- End plate of a foamed refrigerator door, top and bottom: 3,000 a year. The door is turned over to change its hand, so either end can be on top.
- Datum: x from the door's middle, y back from its front.
- It closes a sheet skin, 787 x 58 mm outside, with front corners of 10.8 mm radius. At x = -393.5 a hand recess, 24 mm deep, runs from y = 24 to 42.
- Pivot at (372, 20): a square tube, 30 mm outside and 26 mm inside, stands on the inner face. A bearing with a 30 mm square flange enters from outside and carries the door's 245 N.
- Stop screw, M8, at (349, 26), in a block on the inner face. A 60 N pull at the grip, 760 mm from the pivot, loads it with 60 x 760 / 24 = 1,900 N.
- Lock tongue, 4 mm thick, at (-330, 22.2). It sweeps up to 25 mm to either side.
- Contact magnet, 19 mm round, at (-260, 17).

Pivot, stop and lock all act on the door's ends, so this plate is 2 mm steel. It lies flat, and the stop's 1,900 N runs along it. I laser-cut it from DC01, weld it to the skin and powder-coat it with the door.

Its outline follows the skin's outside, with a notch of 24 x 18 mm that leaves the hand recess open at the end.

The pivot's opening is 26.4 mm square. That clears the tube's bore and leaves a seat 1.8 mm wide all round, on which the tube is welded inside and the bearing's flange rests outside. The door's weight gives about 1.3 MPa there.

The lock's slot is 58 x 8 mm: about 4 mm beyond the tongue's sweep and 2 mm on each of its faces. It is as long to the left as to the right, because the tongue enters from the other side once the door is turned over. The stop screw gets an 8.4 mm hole, the magnet 19.2 mm. Both plates have every opening, so one part fits both ends.

The model, in OpenSCAD:

```openscad
// Door cap. y = 0 lies 72 mm behind the door's front, and z = 0 halfway through the plate.

$fn = 96;

WIDTH = 787;
DOOR_T = 60;
DOOR_GAP = 12;
HALF = WIDTH / 2;
FRONT = -DOOR_T - DOOR_GAP;
SKIN = 0.8;
EDGE_R = 10;
WALL = 2;
CAP_T = 2;
DOOR_BACK = -DOOR_GAP - WALL;
GRIP_Y = -48;
GRIP_W = 18;
GRIP_DEPTH = 24;
RETURN_R = 4;
PIVOT = [372, -52];
TUBE = 30;
TUBE_WALL = 2;
TUBE_IN = TUBE - 2 * TUBE_WALL;
BRACKET_X = 349;
STOP_AT = [BRACKET_X, PIVOT[1] + 6];
LOCK_X = 330;
LOCK_GRIP = 20.2;
TONGUE = [20, 36, 4];
KEEPER = [58, 8, 14];  // pocket for the tongue
KEEPER_Y = FRONT + LOCK_GRIP + TONGUE[2] / 2;
REED_AT = [-260, -55];
REED_D = 19;
eps = 0.01;

module rounded_rectangle(w, h, r) {
    offset(r = r) square([w - 2 * r, h - 2 * r], center = true);
}

// Waste outside a rounded corner at the origin, with the material towards +x +y
module corner_cut(r) {
    difference() {
        translate([-eps, -eps]) square(r + eps);
        translate([r, r]) circle(r);
    }
}

module door_plan() {
    difference() {
        translate([-HALF, FRONT]) square([WIDTH, DOOR_BACK - FRONT]);
        translate([-HALF, FRONT]) corner_cut(EDGE_R + SKIN);
        translate([HALF, FRONT]) rotate(90) corner_cut(EDGE_R + SKIN);
        translate([-HALF - eps, GRIP_Y]) square([GRIP_DEPTH + eps, GRIP_W]);
        translate([-HALF, GRIP_Y]) rotate(270) corner_cut(RETURN_R + SKIN);
        translate([HALF, DOOR_BACK]) rotate(180) corner_cut(RETURN_R + SKIN);
    }
}

linear_extrude(CAP_T, center = true)
    difference() {
        door_plan();
        translate(PIVOT) rounded_rectangle(TUBE_IN + 0.4, TUBE_IN + 0.4, 2);
        translate(STOP_AT) circle(4.2);
        translate([-LOCK_X, KEEPER_Y]) rounded_rectangle(KEEPER[0], KEEPER[1], 1);
        translate(REED_AT) circle(REED_D / 2 + 0.1);
    }
```
